This section of a steering servo's case, 41 x 21 mm outside, lies between a bottom cover at z 6.3 and a gear cover at z 16.3 (z from the underside, x from the middle, shafts on y = 0) and must hold shaft centres to 0.02 mm. From below it takes a motor at x 9.35 (15.4 mm can, face at z 17.2, 5 mm nose, M1.6 holes at y ±5.5, a plain 1.6 mm hole at x 14.85 for a peg that lets it in one way round only, 3.84 mm pinion up to z 20.1), a potentiometer at x -11.1 (11 mm square, top at z 15, 5 mm bush, 3 mm shaft, an ear with its upper face at z 11.5 for a 2 mm screw at x -3.5) and a 0.8 mm board with its top at z 2.7 and a 1.2 mm wide slot in each long edge at x -12. Above stand a 6 x 10 x 3 bearing at x -11.1, z 20.8, with 205 N sideways, and 2 mm gear pins at x -0.1, whose 16.3 mm wheel meets the motor's pinion, and at x 8.9, whose gear hangs round it as a 7.8 mm bell from z 23 to 20.3. Four 2 mm screws at x ±17.7, y ±7.7 run up through this section from the bottom cover into the gear cover. The bottom cover's lip, 39.2 x 19.2 mm, reaches 0.8 mm up into it, the gear cover's rebate, 39.1 x 18.7 mm, takes its deck, and its lower rim presses on the lead's rubber bush, 6.6 mm wide, in the middle of the -X end; 20,000 a year.

One moulding in glass-filled PA6 can carry all these shafts, but our moulds hold 0.1 mm and the centres need 0.02. Pilots, pin sockets, bearing post and thrust faces are therefore milled afterwards.

A 1.2 mm deck separates motor and gears. The bearing's inner ring sits on a hollow post with a 3.5 mm bore, through which the potentiometer's shaft passes. The post is flatted where the 16.3 mm wheel runs by, and 1.1 mm gussets spread its side load over the deck.

The second pin stands almost over the motor's pinion, so it needs a cap. The cap is 7.2 mm across, which leaves 0.3 mm inside the bell, and its side toward the wheel is open for the mesh. Both pins sit in blind sockets.

Under the deck, ribs lead the motor and potentiometer in while the milled pilots locate them. Four legs run down the side walls to z 2.7 as seats for the board.

The model, in CadQuery:

```python
"""Middle case."""

import cadquery as cq

UP, DOWN = 1, -1
LENGTH = 41
WIDTH = 21
CORNER_R = 1.3
DRAFT = 0.5
LOWER_SEAM, UPPER_SEAM, SEAM_BREAK = 6.3, 16.3, 0.15
DECK_T = 1.2
DECK_Z = 18.4
UNDER_DECK = DECK_Z - DECK_T
GEAR_ROOM = (39, 18.6, 0.5)
LOWER_ROOM, DECK_ROOM, DECK_HAUNCH = (38.2, 18.2, 0.4), (36.8, 16.4, 0.4), (14.1, 15.2)
LIP_SIZE, LIP_H, LIP_LEAD, TRAY = (39.4, 19.4, 0.6), 0.8, 0.3, (37.6, 17.6)
FIT_PLAY = 0.1  # a side, wherever a face that stays as moulded locates a part
RIB_T, LEAD_IN, INSIDE_R = 1.1, 0.3, 0.4
SCREW_X, SCREW_Y = 17.7, 7.7
SCREW_AT = [(i * SCREW_X, j * SCREW_Y) for i in (-1, 1) for j in (-1, 1)]
SCREW_CLEAR_D = 2.4
SCREW_PILOT_D = 1.7
POST_R = 2
STAGE_1 = (0.3, 10, 53, 0.4, 0.06)
STAGE_3 = (0.3, 12, 48, 0.4, 0.02)
STAGE_4 = (0.4, 16, 39, 0.5, 0.02)


def centres(stage):
    return stage[0] * (stage[1] + stage[2]) / 2


OUTPUT_X = -11.1
PIN_A_X = OUTPUT_X + centres(STAGE_4)
PIN_B_X = PIN_A_X + centres(STAGE_3)
MOTOR_X = PIN_A_X + centres(STAGE_1)
PIN_D = 2
PIN_A_Z = 14.3
PIN_B_Z = 21.5
PIN_CHAMFER = 0.2
PIN_A_BOSS_D = 3.2
THRUST = 0.15
FILM, END_FLOAT, FACE_GAP, FIXED_GAP = 0.05, 0.15, 0.5, 0.4  # the last is from a gear to a part that doesn't float
THRUST_PAD_D, THRUST_PAD_Z = 4, DECK_Z + 0.1
WHEEL_1_FACE = 1.1
WHEEL_3_Z = 25.3
WHEEL_1_Z = THRUST_PAD_Z + FILM + THRUST
WHEEL_2_Z = WHEEL_1_Z + WHEEL_1_FACE + FACE_GAP
BELL_H = WHEEL_3_Z - FACE_GAP - WHEEL_2_Z
BELL_ROOF = 1.6
PINION_2_Z = WHEEL_2_Z + BELL_H - BELL_ROOF - THRUST
CAP_D, CAP_FLAT, CAP_TOP, CAP_ROOF_D = 7.2, 0.5, PINION_2_Z - END_FLOAT / 2, 4.5
CAP_ROOM_D, CAP_ROOM_Z = 4.6, 20.35
DECK_SOCKETS = [(PIN_A_X, PIN_D, THRUST_PAD_Z, PIN_A_Z), (PIN_B_X, PIN_D, CAP_TOP, PIN_B_Z)]
OUTPUT_FACE = 4
OUTPUT_Z = WHEEL_3_Z - FACE_GAP - OUTPUT_FACE
BEARING_BORE = 6
BEARING_W = 3
PEDESTAL_D, PEDESTAL_FLAT, POST_BORE, POST_TOP = 7.2, 2.6, 3.5, OUTPUT_Z + BEARING_W - FIT_PLAY
GUSSET_PITCH, GUSSET_H, GUSSET_INSET = 3.4, OUTPUT_Z - FIXED_GAP - DECK_Z, 0.6
MOTOR_D = 15.4
MOTOR_L = 14
MOTOR_RIB_Z = 11
MOTOR_NOSE = (5, 1.1)
PILOT_PLAY, PILOT_LEAD = 0.02, 0.2
MOTOR_HOLE_R = 5.5
MOTOR_CLEAR_D = 1.8
MOTOR_PEG = (1.3, 0.8)
MOTOR_PINION_Z = THRUST_PAD_Z
POT_SIDE, POT_H, POT_TOP, POT_BUSH, POT_SEAT_D, POT_RIB_Z = 11, 4.5, 15, (5, 1.3), 7.4, 13.2
POT_EAR_X = 7.6
POT_EAR_D = 4
POT_EAR_T = 1
POT_Z, POT_COLLAR_Z = POT_TOP - POT_H, POT_TOP + 2 * FIT_PLAY
PILOTS = [(OUTPUT_X, POT_BUSH[0] + PILOT_PLAY, POT_COLLAR_Z, POT_COLLAR_Z + POT_BUSH[1]), (MOTOR_X, MOTOR_NOSE[0] + PILOT_PLAY, UNDER_DECK, MOTOR_PINION_Z)]
BOARD_T = 0.8
MOTOR_GAP = 0.5
LEGS = [(-12, 6), (14, 7)]
LEG_T = 1.3
LEG_TONGUE_Y = 7.4
BOARD_TOP = UNDER_DECK - MOTOR_L - MOTOR_GAP
BOARD_Z = BOARD_TOP - BOARD_T
BUSH_NOTCH = (6.6, 4)


def level(z, way=UP):
    return cq.Workplane(cq.Plane((0, 0, z), (1, 0, 0), (0, 0, way)))


def plate(z, size, grow=0):
    """A rounded rectangle (length, width, corner radius) at height z, larger all round by grow."""
    r = max(size[2] + grow, 0.2)
    return level(z).rect(size[0] + 2 * (grow - r), size[1] + 2 * (grow - r)).offset2D(r)


def discs(z, d, points, way=UP):
    return level(z, way).pushPoints([(x, way * y) for x, y in points]).circle(d / 2)


def strip(z, xs, ys, way=DOWN):
    """The root of a rib, between two x and two y."""
    return level(z, way).pushPoints([(sum(xs) / 2, way * sum(ys) / 2)]).rect(abs(xs[1] - xs[0]), abs(ys[1] - ys[0]))


def cornered(z, size, post_r):
    """A rectangle with its corners cut round the four case screws."""
    reach = 3
    sketch = (
        cq.Sketch()
        .rect(*size[:2])
        .rarray(2 * (SCREW_X + reach), 2 * (SCREW_Y + reach), 2, 2)
        .rect(2 * (post_r + reach), 2 * (post_r + reach), mode="s")
        .reset()
        .vertices("not(<X or >X or <Y or >Y)")
        .fillet(post_r)
        .reset()
        .vertices("<X or >X or <Y or >Y")
        .fillet(INSIDE_R + 0.1)
        .reset()
    )
    return level(z).placeSketch(sketch)


def drafted(outline, height, angle=DRAFT):
    """Extrudes an outline, and leans its walls in by the draft angle."""
    return outline.extrude(height, taper=angle)


def lead_in(z, d, points, way, size=LEAD_IN):
    """The chamfer at the mouth of holes of diameter d that start at z and run along way."""
    return drafted(discs(z, d + 2 * size, points, way), size + 0.1, 45)


BODY = (LENGTH, WIDTH, CORNER_R)
OUTPUT_AT, PIN_A_AT, MOTOR_AT = ([(x, 0)] for x in (OUTPUT_X, PIN_A_X, MOTOR_X))
POT_SCREW_AT = [(OUTPUT_X + POT_EAR_X, 0)]
MOTOR_SCREW_AT = [(MOTOR_X, k * MOTOR_HOLE_R) for k in (-1, 1)]


def motor_room():
    """The hollow of the middle case; it draws in under the raised deck."""
    sections = [plate(LOWER_SEAM, LOWER_ROOM, grow=0.3), plate(DECK_HAUNCH[0], LOWER_ROOM), plate(DECK_HAUNCH[1], DECK_ROOM), plate(UNDER_DECK, DECK_ROOM, grow=-0.05)]
    haunched = cq.Solid.makeLoft([section.val() for section in sections], True)
    return (
        drafted(cornered(LOWER_SEAM, LOWER_ROOM, POST_R), UNDER_DECK - LOWER_SEAM)
        .intersect(cq.Workplane(obj=haunched))
        .faces(">Z")
        .edges()
        .fillet(INSIDE_R)
    )


def flatted(z, d, x, flat, height, angle=0):
    """A post about x that is cut off by a flat, toward +X or -X by the flat's sign."""
    far = x - d if flat > 0 else x + d
    kept = drafted(strip(z, (x + flat, far), (-d, d), UP), height, angle)
    return drafted(discs(z, d, [(x, 0)]), height, angle).intersect(kept)


case = drafted(plate(LOWER_SEAM, BODY), UPPER_SEAM - LOWER_SEAM).faces(">Z").edges().chamfer(SEAM_BREAK)
# The deck stands up into the top case and locates it
deck = drafted(plate(UPPER_SEAM, GEAR_ROOM, grow=-FIT_PLAY / 2), DECK_Z - UPPER_SEAM).faces(">Z").edges().chamfer(LIP_LEAD)
case = case.union(deck).cut(motor_room())

# Rebate for the bottom case's lip, left out where the rim presses on the lead's rubber bush; screw holes
half_notch = BUSH_NOTCH[0] / 2 - 2 * FIT_PLAY
bush_notch = strip(LOWER_SEAM, (-LENGTH / 2 - 1, -TRAY[0] / 2 + 0.2), (-half_notch, half_notch), UP).extrude(LIP_H)
case = case.cut(plate(LOWER_SEAM, LIP_SIZE).extrude(LIP_H).cut(bush_notch))
case = case.cut(drafted(discs(LOWER_SEAM, SCREW_CLEAR_D, SCREW_AT), DECK_Z - LOWER_SEAM))

# Motor pocket: a cross wall and three ribs lead the can in; the peg and the holes of its screws
grip, side_wall, rib_h = MOTOR_D / 2 + FIT_PLAY, LOWER_ROOM[1] / 2 + 0.1, UNDER_DECK - MOTOR_RIB_Z
case = case.union(drafted(strip(UNDER_DECK, (MOTOR_X - grip - RIB_T, MOTOR_X - grip), (-side_wall, side_wall)), rib_h))
case = case.union(drafted(strip(UNDER_DECK, (MOTOR_X + grip, LOWER_ROOM[0] / 2 + 0.1), (-RIB_T / 2, RIB_T / 2)), rib_h))
for side in (-1, 1):
    case = case.union(drafted(strip(UNDER_DECK, (MOTOR_X - RIB_T / 2, MOTOR_X + RIB_T / 2), (side * grip, side * side_wall)), rib_h))
case = case.union(drafted(discs(UNDER_DECK, MOTOR_PEG[0], [(MOTOR_X + MOTOR_HOLE_R, 0)], DOWN), MOTOR_PEG[1]))
case = case.cut(discs(UNDER_DECK, MOTOR_CLEAR_D, MOTOR_SCREW_AT).extrude(DECK_T))

# Legs for the board: ribs of the side walls that reach on down inside the bottom case, the first pair with tongues
leg_y = TRAY[1] / 2 - FIT_PLAY
for side in (-1, 1):
    for x, inner in LEGS:
        leg_xs = (x - LEG_T / 2, x + LEG_T / 2)
        case = case.union(drafted(strip(UNDER_DECK, leg_xs, (side * inner, side * side_wall)), UNDER_DECK - LOWER_SEAM - LIP_H - LEAD_IN))
        case = case.union(drafted(strip(UNDER_DECK, leg_xs, (side * inner, side * leg_y)), UNDER_DECK - BOARD_TOP))
    tongue_xs = (LEGS[0][0] - LEG_T / 2, LEGS[0][0] + LEG_T / 2)
    case = case.union(drafted(strip(UNDER_DECK, tongue_xs, (side * LEG_TONGUE_Y, side * leg_y)), UNDER_DECK - BOARD_Z))

# Potentiometer pocket: two ribs, a collar that stays clear of the body's face, and the boss that its ear is screwed to
ear_z, cheek = POT_Z + POT_EAR_T, POT_SIDE / 2 + 2 * FIT_PLAY
for side in (-1, 1):
    case = case.union(drafted(strip(UNDER_DECK, (OUTPUT_X - POT_SIDE / 4, MOTOR_X - grip - RIB_T / 2), (side * cheek, side * (cheek + RIB_T))), UNDER_DECK - POT_RIB_Z))
case = case.union(drafted(discs(UNDER_DECK, POT_SEAT_D, OUTPUT_AT, DOWN), UNDER_DECK - POT_COLLAR_Z, 2 * DRAFT))
case = case.union(drafted(discs(UNDER_DECK, POT_EAR_D, POT_SCREW_AT, DOWN), UNDER_DECK - ear_z))
case = case.union(drafted(discs(UNDER_DECK, PIN_A_BOSS_D, PIN_A_AT, DOWN), UNDER_DECK - ear_z - LEAD_IN))
case = case.cut(drafted(discs(ear_z, SCREW_PILOT_D, POT_SCREW_AT), UNDER_DECK - ear_z))
case = case.cut(lead_in(ear_z, SCREW_PILOT_D, POT_SCREW_AT, UP))

# Hollow post for the lower bearing, flatted where the first wheel passes; gussets lead its side load to the walls
case = case.union(flatted(DECK_Z, PEDESTAL_D, OUTPUT_X, PEDESTAL_FLAT, OUTPUT_Z - DECK_Z, DRAFT))
bearing_post = flatted(OUTPUT_Z, BEARING_BORE, OUTPUT_X, PEDESTAL_FLAT - 0.05, POST_TOP - OUTPUT_Z)
case = case.union(bearing_post.faces(">Z").edges().chamfer(LEAD_IN))
end_x, side_y = (size / 2 - GUSSET_INSET for size in GEAR_ROOM[:2])
case = case.union(drafted(strip(DECK_Z, (-end_x, OUTPUT_X), (-RIB_T / 2, RIB_T / 2), UP), GUSSET_H))
for x in (OUTPUT_X - GUSSET_PITCH / 2, OUTPUT_X + GUSSET_PITCH / 2):
    case = case.union(drafted(strip(DECK_Z, (x - RIB_T / 2, x + RIB_T / 2), (-side_y, side_y), UP), GUSSET_H))
case = case.cut(drafted(discs(POT_COLLAR_Z, POST_BORE, OUTPUT_AT), POST_TOP - POT_COLLAR_Z))

# Cap over the motor pinion, the first gear's thrust pad, both pilots and the sockets of both pins
case = case.union(flatted(DECK_Z, CAP_D, PIN_B_X, -CAP_FLAT, CAP_TOP - DECK_Z, DRAFT))
case = case.union(drafted(discs(CAP_ROOM_Z, CAP_ROOF_D, MOTOR_AT), CAP_TOP - CAP_ROOM_Z))
# The motor pinion's room, through the deck and up to the cap's roof
case = case.cut(drafted(discs(UNDER_DECK, CAP_ROOM_D, MOTOR_AT), CAP_ROOM_Z - UNDER_DECK))
case = case.union(discs(DECK_Z, THRUST_PAD_D, PIN_A_AT).extrude(THRUST_PAD_Z - DECK_Z))
for x, d, mouth, floor in PILOTS:
    case = case.cut(discs(mouth, d, [(x, 0)]).extrude(floor - mouth))
    case = case.cut(lead_in(mouth, d, [(x, 0)], UP, PILOT_LEAD))
for x, d, mouth, floor in DECK_SOCKETS:
    case = case.cut(discs(mouth, d, [(x, 0)], DOWN).extrude(mouth - floor))
    case = case.cut(lead_in(mouth, d, [(x, 0)], DOWN, PIN_CHAMFER))

result = case
```
